Two chains loop round the idler end of a crawler. The piece wanted here carries their idler shaft, sets their tension and holds the crawler's hollow rear roll shaft. Measure from the idler axis; "inward" means toward the crawler's middle.

- Adjustment: 1.5 mm each way, by a key from the outer end, then locked.
- Idler shaft: 8 mm, in two flanged 16 × 5 mm bearings, flanges seated 17 mm to each side.
- Roll shaft: 6 mm with a 3.5 mm bore, ending 22.5 mm outward.
- Two 1.3 mm motor leads come from inside, through an insulating bush 18 mm across and 8 mm long, and enter that bore without touching the idler shaft.
- Side plates: inner faces 18.5 mm to each side, a central groove 12 × 1.5 mm, slots for M4 at 41.5 and 50.5 mm inward.
- A fixed wall stands 57.5 mm inward; a skid lies 24 mm above the axis. Under the skid, 39.5 mm inward, runs a 6 mm cross rod, its underside 18 mm above the axis.
- Chain pull inward: 200 N at rest, 600 N peak.
- Yearly need: 2.

The chain pull and the wall lie on the same side, so a screw between them can both set the tension and carry the pull. A lug on top takes an M4 jack screw 16.5 mm above the axis, with 8 mm of thread. It stays 2.5 mm under the skid, and the screw's 2 mm key passes between the slide's top, at 14 mm, and the cross rod.

I mill the slide from a 6061-T6 block, since two pieces don't justify a casting. Tongues 11.96 mm wide guide it in the plates' grooves, and four M4 side threads lock it.

The motor leads have to cross a turning shaft. A bridge 21 mm long encloses that shaft, and a channel 5 mm wide carries the leads over it, with 2 mm of metal between channel and bore. An 18 mm hole admits them through the tail; the bush in it keeps them off its edge and off the side threads that open into it.

The roll shaft's seat is bored to 5.98 mm for a press fit, because a cross pin would block the leads' way.

CAD program (FreeCAD, mm):

```python
"""Tension slide. The idler axis is x, through the origin; +y points inward and z up. AXLE_Y and SLIDE_SCREW_Y count from the crawler's middle."""

import FreeCAD as App
import Part
from FreeCAD import Vector

SPAN = 255  # between the sprocket shafts: 40 pitches of a run-in chain; the slide takes up 253.5 to 256.5
AXLE_Y = SPAN / 2
PLATE_X = 18.5
GROOVE_W, GROOVE_DEPTH, TONGUE_PLAY = 12, 1.5, 0.04  # the slide and the gear box at the crawler's other end lie in one groove of each side plate, which lines up the roll shafts
SLIDE_SCREW_Y = (77, 86)
BOX_H, CHEEK_X, ROOM_X, BOX_R = 28, 17, 13, 4.5
NOSE_X, NOSE_Y, FRONT_Y, ROOM_Y, WALL_Y = 7, -33.5, -27, -21.5, 26.7
CHEEK_Y = 29
TAIL_Y = 38
SLIDE_END = 55.5
TAIL_ROOM_X = 9
TONGUE_X, TONGUE_W = PLATE_X + GROOVE_DEPTH, GROOVE_W - TONGUE_PLAY
REAR_SEAT_D = 5.98
ROOT_DEPTH = 11
ROOT_BORE = 3.5
ROOT_DRILL_D = 5.8
REAMER_ROOM = 0.6
JACK_Z = 16.5
JACK_LUG_W = 10
JACK_LUG_L = 8
JACK_LUG_TOP = 21.5
WIRE_HOLE_D = 18
BRIDGE_Y, CHANNEL_W, CHANNEL_Z = 10.5, 5, 10  # a bridge shuts the idler shaft in, and the motor's leads cross it in a channel
END_CHAMFER = 0.3
F688 = dict(bore=8, ring=10.6, outside=16, width=5, flange=18, flange_t=1.1, seat=15.99)
X = Vector(1, 0, 0)
Y = Vector(0, 1, 0)


def both(points):
    """The points and their images across x = 0."""
    return [(side * x, y) for x, y in points for side in (-1, 1)]


def symmetric(half):
    """A closed outline from its half on the +x side."""
    return [*half, *[(-x, y) for x, y in reversed(half)]]


def prism(outline):
    """The outline over the height of the box, with z = 0 at half height."""
    points = [Vector(x, y, -BOX_H / 2) for x, y in outline]
    return Part.Face(Part.makePolygon(points + points[:1])).extrude(Vector(0, 0, BOX_H))


def corners(solid, points):
    """The upright edges of a prism at the points."""
    return [e for e in solid.Edges if any((e.CenterOfMass - Vector(x, y, 0)).Length < 0.01 for x, y in points)]


SLIDE_HOLES_Y = [AXLE_Y - y for y in SLIDE_SCREW_Y]


def box_plan(end):
    plan = prism(symmetric([(NOSE_X, NOSE_Y), (NOSE_X, FRONT_Y), (CHEEK_X, FRONT_Y), (CHEEK_X, CHEEK_Y), (TONGUE_X, TAIL_Y), (TONGUE_X, end)]))
    return plan.makeFillet(BOX_R, corners(plan, both([(NOSE_X, FRONT_Y), (CHEEK_X, FRONT_Y), (CHEEK_X, CHEEK_Y)])))


def room(half):
    outline = symmetric(half)
    solid = prism(outline)
    return solid.makeFillet(BOX_R, corners(solid, outline))


def slide_rooms():
    """Before and behind the bridge."""
    return room([(ROOM_X, ROOM_Y), (ROOM_X, -BRIDGE_Y)]), room([(ROOM_X, BRIDGE_Y), (ROOM_X, WALL_Y), (TAIL_ROOM_X, TAIL_Y), (TAIL_ROOM_X, SLIDE_END - JACK_LUG_L)])


def lead_in(point, way, diameter, size=END_CHAMFER):
    """The chamfer at the mouth of a bore that goes along way from point."""
    return Part.makeCone(diameter / 2 + size, diameter / 2, size, point, way)


def box_blank(end, screws, root_seat, *rooms):
    """The slide without its jack lug, wire hole and channel: cheeks with bearing seats, a nose for the roll shaft, a tail with a tongue on each side."""
    box = box_plan(end)
    for solid in rooms:
        box = box.cut(solid)
    for z in (-BOX_H / 2, NOSE_X):
        box = box.cut(Part.makeBox(2 * CHEEK_X, FRONT_Y - NOSE_Y, BOX_H / 2 - NOSE_X, Vector(-CHEEK_X, NOSE_Y, z)))
    for x in (-TONGUE_X, PLATE_X):
        for z in (-BOX_H / 2, TONGUE_W / 2):
            box = box.cut(Part.makeBox(GROOVE_DEPTH, end, (BOX_H - TONGUE_W) / 2, Vector(x, 0, z)))
    box = box.cut(Part.makeCylinder(F688["seat"] / 2, 2 * TONGUE_X, Vector(-TONGUE_X, 0, 0), X))
    for y in screws:
        box = box.cut(Part.makeCylinder(4 / 2, 2 * TONGUE_X, Vector(-TONGUE_X, y, 0), X))
    for side in (-1, 1):
        box = box.cut(lead_in(X * (side * CHEEK_X), X * -side, F688["seat"]))
    nose = Vector(0, NOSE_Y, 0)
    box = box.cut(Part.makeCylinder(root_seat / 2, ROOT_DEPTH - REAMER_ROOM, nose, Y))
    box = box.cut(Part.makeCylinder(ROOT_BORE / 2, ROOM_Y - NOSE_Y + 1, nose, Y))
    box = box.cut(Part.makeCylinder(ROOT_DRILL_D / 2, ROOT_DEPTH, nose, Y))
    box = box.cut(lead_in(nose, Y, root_seat))
    return box.removeSplitter()


slide = box_blank(SLIDE_END, SLIDE_HOLES_Y, REAR_SEAT_D, *slide_rooms())
lug = Part.makeBox(JACK_LUG_W, JACK_LUG_L, JACK_LUG_TOP - BOX_H / 2, Vector(-JACK_LUG_W / 2, SLIDE_END - JACK_LUG_L, BOX_H / 2))
slide = slide.fuse(lug).removeSplitter()
for diameter, z in ((WIRE_HOLE_D, 0), (4, JACK_Z)):
    slide = slide.cut(Part.makeCylinder(diameter / 2, JACK_LUG_L + BOX_R, Vector(0, SLIDE_END, z), Y * -1))
slide = slide.cut(Part.makeBox(CHANNEL_W, 2 * BRIDGE_Y, BOX_H, Vector(-CHANNEL_W / 2, -BRIDGE_Y, CHANNEL_Z)))

result = slide.removeSplitter()
Part.show(result)
```
